In a wafer hot plate, solvent vapour above the plate must stay away from the heater, wiring and fibre insulation below, and no fibre may reach the wafer. This part closes the gap between plate and tray.

Heights are from the tray's ledge, positions from the plate's centre. The ledge lies in a recess 184 mm square with 6 mm corners; inside it the tray is open over 180 mm square with 20 mm corners, which leave metal for the screws. A stiff deck covers the part from above, with an opening of 162.5 mm, and M3 screws pass through both at x ±87, y ±87.

The plate's body is 154 mm square with 4 mm corners. Its top overhangs to 160 mm, and the underside of this brim is at z 0.025. At 300 °C the plate grows by 1.0 mm across and must slide freely. The part meets 300 °C at the brim and photoresist solvent. There is no pressure difference to hold. We make 300 units a year.

Rubber will not stand 300 °C, and a rigid frame would need an exact height to touch the brim. A thin mica sheet takes the heat, the solvent and a little bending, so it can serve as its own spring.

It is a flat frame 0.3 mm thick, laser-cut. Its top would lie at z 0.3, but the brim is at 0.025 and bends the inner edge down by 0.275 mm. That keeps the two in contact. A 0.5 mm sheet would be bent by 0.475 mm and push (0.5/0.3)³ × 0.475/0.275 = 8 times as hard on a plate that has to slide.

The opening is 156.5 mm. This leaves 1.25 mm round the plate's body, which needs 0.5 mm a side to grow, and laps 1.75 mm under the brim. The outside, at 183.5 mm, drops into the recess with 0.25 mm a side. Four 3.4 mm holes clear the deck's screws.

CAD program (OpenSCAD, mm):

```openscad
// Plate seal. Lies under the deck and springs against the plate's brim: it shuts heater, insulation and leads off from the chamber.

$fn = 96;

CLEAR_3 = 3.4;  // clearance holes
LEDGE = 184;
LEDGE_R = 6;
LINER_PLAY = 0.5;
DECK_SCREWS = 174;
GROWTH = 1.25;
PLATE_SEAL_T = 0.3;
PLATE_R = 4;
HEATER = 154;

function corners(w, h) = [for (i = [-1, 1], j = [-1, 1]) [i * w / 2, j * h / 2]];

DECK_HOLES = corners(DECK_SCREWS, DECK_SCREWS);
size = HEATER;
thickness = PLATE_SEAL_T;

module rounded_square(w, r) {
    offset(r = r)
        square(w - 2 * r, center = true);
}

module frame() {
    linear_extrude(height = thickness)
        difference() {
            rounded_square(LEDGE - LINER_PLAY, LEDGE_R);
            rounded_square(size + 2 * GROWTH, PLATE_R + GROWTH);
            for (p = DECK_HOLES)
                translate(p)
                    circle(d = CLEAR_3);
        }
}

frame();
```
